A drone's front arm folds back by 104° on this part, which ties it to the frame. Take x outward along the open arm from the hinge, y to the side it folds to. The frame's two decks are 42 mm apart and clamp the part with four M4 bolts, 22 × 31 mm about x = -55. The arm's tongue is 17 mm thick and 30 wide and butts at x = -9. Its hinge pin stands at y = 9, in a knurled 8 mm barrel below and an 8 mm bush above. A locking sleeve slides over the joint: it seats on a cone at 30° to the axis that starts at 40 mm diameter and x = 15, and is guided on 38.6 mm up to x = 20.5. A fairing is held by M3 screws above and below at x = -15. Four leads, up to 3.4 mm thick, pass through. The rotor pulls up with 90 N at x = 280. One design must serve left and right; 300 a year, outdoors.

Cone, guide and cable passage share one axis, so I turn the part from 6061-T6 bar and then mill and drill the rest.

Two flanges, 8 mm thick, stand on the bolt rows and are milled flat to 42 mm between the decks. Between them and the 40 mm barrel the neck is only 31 mm across with a 25 mm bore. At the flange it bears 90 × 320 = 28.8 N m on 1,688 mm³, or 17 MPa, so more metal there would be dead weight. The bore narrows to 23 mm under the barrel, still ample for the leads. In the neck and flanges 27 mm would be lighter, but the four bolt holes would cut 0.25 mm into such a bore and leave sharp-edged windows, about 5 × 2 mm, beside the leads. So I bore 25 mm there, not for strength but to leave 0.75 mm of wall.

The slot is 17.1 mm wide, which gives the tongue 0.1 mm of play. Its flat floor at x = -9 stops the arm when open, and the tongue's flank when folded. Both cheeks have the same 8 mm hole and an 11 mm seat, so the part can be turned over for the other side of the aircraft.

The part in build123d (millimetres):

```python
"""Front fork."""

import math
from build123d import *

UP = (Align.CENTER, Align.CENTER, Align.MIN)
OVER = Rot(180, 0, 0)
SIDES = (1, -1)
LEAD = 0.4  # lead-in chamfer
CLEAR = {2: 2.4, 2.5: 2.9, 3: 3.4, 4: 4.5}
ROOT_SQ = 42
BARREL_D, NECK_D, NECK_END = 40, 31, -20
FORK_BORE, FORK_WAY, FORK_BORE_END = 25, 23, -18  # the bore leaves 0.75 of wall beside the bolt holes
FLANGE_D, FLANGE_T = 57, 8
FRONT_REACH = 55
ROOT_BOLTS = (22, 31)
CONE_START, CONE_ANGLE, PILOT_END, PILOT_D, PILOT_PLAY = 15, 30, 20.5, 38.6, 0.05  # the cone is too steep to wedge: 3 N m on the sleeve seats it with 320 N
CONE_END = CONE_START + (BARREL_D - PILOT_D) / 2 / math.tan(math.radians(CONE_ANGLE))
SLOT_FLOOR = -9
TONGUE_T = 17
SLOT_W = TONGUE_T + 0.1
PIN_Y = 9
PIN_SEAT = 15
PIN_SEAT_D = 11
PIN_BARREL_D = 8
STOP_R = 40
FAIRING_SCREW_X = -15


def outline(points, plane=Plane.XY):
    """A sketch through corners (x, y) or (x, y, radius)."""
    spots, corners = [Vector(*p[:2]) for p in points], []
    for k, point in enumerate(points):
        here = spots[k]
        back, on = (spots[k - 1] - here).normalized(), (spots[(k + 1) % len(spots)] - here).normalized()
        half, r = math.radians(back.get_angle(on)) / 2, point[2] if len(point) > 2 else 0
        corners.append((here + back * r / math.tan(half), here + (back + on).normalized() * r * (1 / math.sin(half) - 1), here + on * r / math.tan(half)) if r else (here,))
    with BuildSketch(plane) as sketch:
        with BuildLine():
            for before, corner in zip(corners[-1:] + corners, corners):
                if (corner[0] - before[-1]).length > 1e-6:
                    Line(before[-1], corner[0])
                if len(corner) == 3:
                    ThreePointArc(*corner)
        make_face()
    return sketch.sketch


def broken(points):
    """A turned profile (radius, place) with the chamfers of corners (radius, place, chamfer) worked in."""
    out = []
    for k, (r, z, *edge) in enumerate(points):
        for other in (points[k - 1], points[(k + 1) % len(points)]) if edge else ():
            share = edge[0] / math.dist((r, z), other[:2])
            out.append((r + (other[0] - r) * share, z + (other[1] - z) * share))
        if not edge:
            out.append((r, z))
    return out


def turned(points, axis="Z"):
    """The half section of a turned piece, to revolve about Z or X."""
    return outline(broken(points), Plane.XZ if axis == "Z" else Plane.YX)


def grid(pitch, centre=(0, 0)):
    """The corners of a hole pattern."""
    return [(centre[0] + i * pitch[0] / 2, centre[1] + j * pitch[1] / 2) for i in SIDES for j in SIDES]


def fork_profile(reach):
    """Two bolting flanges, a slim neck, the barrel, the cone that the sleeve seats on and the pilot that guides it."""
    first, second = -reach - ROOT_BOLTS[0] / 2, -reach + ROOT_BOLTS[0] / 2
    half, flange, neck, point = FLANGE_T / 2, FLANGE_D / 2, NECK_D / 2, (FORK_BORE - FORK_WAY) / 2 * math.tan(math.radians(31))
    return [(FORK_BORE / 2, first - half, 1), (flange, first - half), (flange, first + half), (neck, first + half), (neck, second - half), (flange, second - half),
            (flange, second + half), (neck, second + half), (neck, NECK_END), (BARREL_D / 2, NECK_END), (BARREL_D / 2, CONE_START), (PILOT_D / 2, CONE_END),
            ((PILOT_D - PILOT_PLAY) / 2, CONE_END + PILOT_PLAY), ((PILOT_D - PILOT_PLAY) / 2, PILOT_END, LEAD), (FORK_WAY / 2, PILOT_END), (FORK_WAY / 2, FORK_BORE_END + point), (FORK_BORE / 2, FORK_BORE_END)]


def fork_seat(reach, droop):
    """The middle of the four bolts, level, in the fork's coordinates."""
    return Pos(-reach, 0, 0) * Rot(0, -droop, 0)


reach = FRONT_REACH
droop = 0
pin_y = PIN_Y
stop_y = None

with BuildPart() as part:
    revolve(turned(fork_profile(reach), "X"), Axis.X)
    with Locations(fork_seat(reach, droop)):
        Box(300, ROOT_SQ, ROOT_SQ + 20, mode=Mode.INTERSECT)
        with Locations((0, 0, ROOT_SQ / 2), Pos(0, 0, -ROOT_SQ / 2) * OVER):  # faces for the decks
            Box(ROOT_BOLTS[0] + 2 * FLANGE_T, FLANGE_D, 20, align=UP, mode=Mode.SUBTRACT)
        with Locations(*grid(ROOT_BOLTS)):
            Hole(CLEAR[4] / 2)
    with BuildSketch():  # the slot's floor stops the tongue's heel when the arm is open, and its flank when it is folded
        if stop_y is None:
            with Locations((SLOT_FLOOR + STOP_R, 0)):
                Rectangle(2 * STOP_R, 2 * STOP_R)
        else:
            SlotCenterPoint((SLOT_FLOOR + STOP_R, stop_y - math.copysign(STOP_R, pin_y)), (SLOT_FLOOR + STOP_R, stop_y), 2 * STOP_R)
    extrude(amount=SLOT_W / 2, both=True, mode=Mode.SUBTRACT)
    with Locations((0, pin_y, PIN_SEAT), Pos(0, pin_y, -PIN_SEAT) * OVER):
        Cylinder(PIN_SEAT_D / 2, 10, align=UP, mode=Mode.SUBTRACT)
        Hole(PIN_BARREL_D / 2, PIN_SEAT)
    with Locations((FAIRING_SCREW_X, 0, 0)):
        Hole(3 / 2)

result = part.part
```
